- The socket in which an operator puts a loose lever to turn a 10 kV switch through 120 degrees.
- Datum: the front face of the switch's cam; distances run forward from it.
- Drive shaft: 17 mm square, ends at 22 mm, with an M10 thread in its end. The M10 bolt's flange is 22.3 mm across.
- Bearing plate: a 40.3 mm hole, from 24 to 29 mm.
- Position flag: a disc with a 40.2 mm bore, at 64 to 66 mm, is welded to the hub and turns with it.
- Front cover: a 43 mm hole, at 70 to 72 mm.
- Lever: tip 18 mm, centred at 112 mm, reach 515 mm. It sweeps past the next cubicle, whose own hub is 500 mm away and stands out as far.
- A spring throws the last 30 degrees to earth; the lever must not follow.
- The same spring opens the closed switch when it trips: it turns the hub 60 degrees, with up to 37 N m. A blown fuse can trip it as soon as it closes.
- Hand force up to 250 N. 400 a year.

The hand can put 250 x 0.515 = 129 N m into this hub. I make it from 40 mm bright-drawn S355 bar, h11, 132 mm long, and zinc plate it, masked where the flag is welded on. The bar's own surface runs in the bearing plate.

At the back a 17.2 mm square is broached 24 mm deep. In front of it a 25 mm bore lets in the bolt and its flange, which seats on the step.

The lever's slot leans forward by 10 degrees. At the next hub the lever then stands 500 x tan 10° = 88 mm further out; an upright one would hit it.

Along the turn the slot is 28 mm wide for a tip of 18 mm. That gives 35 degrees of play, so the switch can snap through its last 30 degrees without the hand.

The play doesn't help when the closed switch trips. The lever has just pushed it shut, and the same side of the slot comes back at it through 60 degrees. It kicks with up to 37/0.515 = 72 N at the grip, and a hand that holds it stops the switch from opening. As drawn the hub misses this, and I find no cure within the brief. A hub split between flag and slot, with a coupling that lets go at the closed place, doesn't do it. The cam latches only 0.2 degrees before it meets its stop, which is 0.07 mm at the hub's rim. A coupling that lets go sooner drops the switch open, and one set later never lets go. One that slips by force frees the switch only if the hand pushes on harder after closing.

So the choice goes to the lead engineer, and the hub must not be made before it is settled:

- The lever only winds the springs and latches the cam. It is taken out, and a knob then shuts the contacts. I would take this one. The hub can keep its shape, but the mechanism needs the knob, and a guard that blocks the knob while the lever is in and the socket while the switch is closed. A trip before the lever is out would still kick it, so while it is in, the guard must cover the trip knob too. The flag must then be driven by the contacts, as on this hub it would show closed too early.
- The cam gets a few degrees of travel past its latch, and the hub is split after all. The contacts must then be released only at the end of that travel, not 2 degrees before the latch as now, or a hand that stops in between still holds a tripped switch shut. Its coupling must then stay out until the lever is brought back to the open switch. The flag must not sit on the lever's side: there the lever could turn it to open with the switch still closed and live.

The slot leaves the weakest section, two sides of 118 mm² each: 129,000/(2 x 16.4 x 118) = 33 MPa mean shear.

CAD program (build123d, mm):

```python
"""Operating hub. The cam's front face, the datum, lies on y = 70, and forward is toward -y. The lever leans outward in the slot, clear of the next cubicle, and has 35 degrees of play: over the last 30 degrees to earth the switch runs ahead of the hand."""

from build123d import *

SHAFT_SQUARE = 17
CAM_Y = 70
HUB_D = 40
SQUARE_BORE = SHAFT_SQUARE + 0.2
HUB_Y, HUB_BORE, HUB_SQUARE_L, HUB_SLOT = -62, 25, 24, (28, 18.5)
LEVER_Y = -42
LEVER_LEAN = 10
CUT = Mode.SUBTRACT
X, Y, Z = Vector(1, 0, 0), Vector(0, 1, 0), Vector(0, 0, 1)


def facing(point, z_dir, x_dir=None):
    """A place at a point, with its z axis along z_dir."""
    z_dir = Vector(z_dir)
    return Location(Plane(origin=point, x_dir=x_dir or (Y if abs(z_dir.X) > 0.1 else X), z_dir=z_dir))


def block(xs, ys, zs, mode=Mode.ADD):
    """A box between two values of x, y and z."""
    with Locations(tuple(sum(pair) / 2 for pair in (xs, ys, zs))):
        Box(*(abs(b - a) for a, b in (xs, ys, zs)), mode=mode)


def holes(points, d, axis=Z, length=20, mode=CUT):
    """Round holes along an axis, each centred on its point."""
    with Locations(*[facing(p, axis) for p in points]):
        Cylinder(d / 2, length, mode=mode)


def both(half):
    return -half, half


with BuildPart() as part:
    holes([(0, (HUB_Y + CAM_Y) / 2, 0)], HUB_D, Y, CAM_Y - HUB_Y, Mode.ADD)
    holes([(0, HUB_Y, 0)], HUB_BORE, Y, 2 * (CAM_Y - HUB_SQUARE_L - HUB_Y))
    block(both(SQUARE_BORE / 2), (CAM_Y - HUB_SQUARE_L, CAM_Y), both(SQUARE_BORE / 2), CUT)
    with BuildSketch(Pos(0, LEVER_Y, 0) * Rot(LEVER_LEAN, 0, 0)):
        SlotOverall(*HUB_SLOT)
    extrude(amount=HUB_D, both=True, mode=CUT)

result = part.part
```
